When a breaker's contacts fly open, a rubber roller on a pair of cranks lands on the housing. The pin to be designed carries that roller between the cranks. Measured from the middle, the cranks' inner faces lie at ±23.6 mm and their outer faces at ±28.4 mm; their holes are 8.1 mm. The roller is 46.6 mm long with an 8 mm bore. Each opening brings about 7 J, which the rubber turns into a peak of roughly 4 kN, spread over its length. The pin goes in from one side, after the cranks are welded to their shaft, and must come out again for service. 2000 a year are needed, for a greased indoor mechanism.

The load is a repeated blow in bending, with some rubbing in the crank holes. A case-hardened pin gives a hard skin over a tough core. It is turned from 16MnCr5, hardened and ground.

The shank is 7.95 mm, which passes the 8.1 mm holes freely. With 4 kN spread over the roller and supports 52 mm apart, the bending moment is 4000 × 7.2 = 29 N m. Divided by 49 mm³, that gives about 580 MPa in the middle.

A head of 11 × 1.5 mm stops one end, and an E-clip holds the other, so the pin goes in and out from one side. The grip is 57 mm, 0.2 mm more than the cranks measure. The clip's groove weakens the pin only outside the cranks. A small round groove under the head lets the grinding wheel finish the shank up to it.

CAD program (CadQuery, mm):

```python
"""Buffer pin."""

import cadquery as cq

RELIEF_R = 0.5  # round groove where a ground shank meets its head
PIN = 8
BUFFER_GRIP = 57
CLIP = {4: (9, 0.7), 6: (12, 0.7), 8: (16, 1), 9: (18.5, 1.1), 12: (23, 1.3)}


def grooves(shaft, size, *starts):
    """Grooves for E-clips DIN 6799 in a shaft along Z."""
    for z in starts:
        ring = (
            cq.Workplane("XY", origin=(0, 0, z - 0.025))
            .circle(size)
            .circle(size / 2)
            .extrude(CLIP[size][1] + 0.05)
        )
        shaft = shaft.cut(ring)
    return shaft


grip = BUFFER_GRIP
lead = 0.4

shank = PIN - 0.05
head_r, shank_r = 11 / 2, shank / 2
bottom, seat, top = -grip / 2 - 1.5, -grip / 2, grip / 2 + 2.5

pin = (
    cq.Workplane("XZ")
    .moveTo(0, bottom)
    .lineTo(head_r - lead, bottom)
    .lineTo(head_r, bottom + lead)
    .lineTo(head_r, seat)
    .lineTo(shank_r, seat)
    .threePointArc((shank_r - RELIEF_R, seat + RELIEF_R), (shank_r, seat + 2 * RELIEF_R))
    .lineTo(shank_r, top - lead)
    .lineTo(shank_r - lead, top)
    .lineTo(0, top)
    .close()
    .revolve(360, (0, 0), (0, 1))
)
pin = grooves(pin, 6, grip / 2)

result = pin
```
